- Lets a rope hoist hang under a steel arch and be taken down again.
- Above: the flat underside of an 80 mm square tube with a 2.5 mm wall, straight for 440 mm to each side of the hull's centre. The hoist's middle is 25 mm off that centre.
- Below: two hoist supports, each with a flat top face 60 × 192 mm. Their four M10 threads form a rectangle of 254 mm along the tube by 114.3 mm across it, centred under it.
- The rope pulls with up to 9.2 kN at the front of the drum, which puts 11.6 kN on the front pair of bolts.
- A spanner must reach the bolts from above.
- Outdoors; 12 a year.

The bolts sit 57 mm from the tube's centre, outside its 40 mm half width, so a welded plate has to carry their pull in over 17 mm. The front pair's 11.6 kN gives 199 N m. With 60 mm of 10 mm plate working at each bolt, that is about 100 N/mm², comfortable for S235.

The same offset leaves room for the M10 heads beside the tube, so the hoist can be unbolted from above.

The plate is 220 mm wide, so each support bears over its whole top. It is 450 mm long, which spreads the load along the thin tube through a long weld on each side. Laser cutting makes the outline, the 10 mm corners and the four 11 mm holes in one go.

The model, in CadQuery:

```python
"""Hoist plate."""

import cadquery as cq

HOIST_FOOT = (254, 114.3)
HOIST_PLATE_T = 10
SUPPORT_W = 220
METRIC = {4: (0.7, 7, 2.8, 3.2, 7, 4.5), 5: (0.8, 8, 3.5, 4.7, 8.5, 5.5), 6: (1, 10, 4, 5.2, 10, 6.6), 8: (1.25, 13, 5.3, 6.8, 13, 9),
          10: (1.5, 16, 6.4, 8.4, 16, 11), 12: (1.75, 18, 7.5, 10.8, 18, 13.5), 14: (2, 21, 8.8, 12.8, 21, 15.5), 16: (2, 24, 10, 14.8, 24, 17.5), 24: (3, 36, 15, 21.5, 36, 26)}
SIDES = (-1, 1)


def corners(across, along):
    return [(i * across / 2, j * along / 2) for i in SIDES for j in SIDES]


def clear(d):
    """Diameter of the clearance hole for a metric screw."""
    return METRIC[d][5]


HOIST_BOLT_AT = corners(*HOIST_FOOT)

result = (
    cq.Workplane("XY")
    .box(450, SUPPORT_W, HOIST_PLATE_T, centered=(True, True, False))
    .edges("|Z")
    .fillet(10)
    .faces(">Z")
    .workplane(origin=(0, 0, 0))
    .pushPoints(HOIST_BOLT_AT)
    .hole(clear(10))
)
```
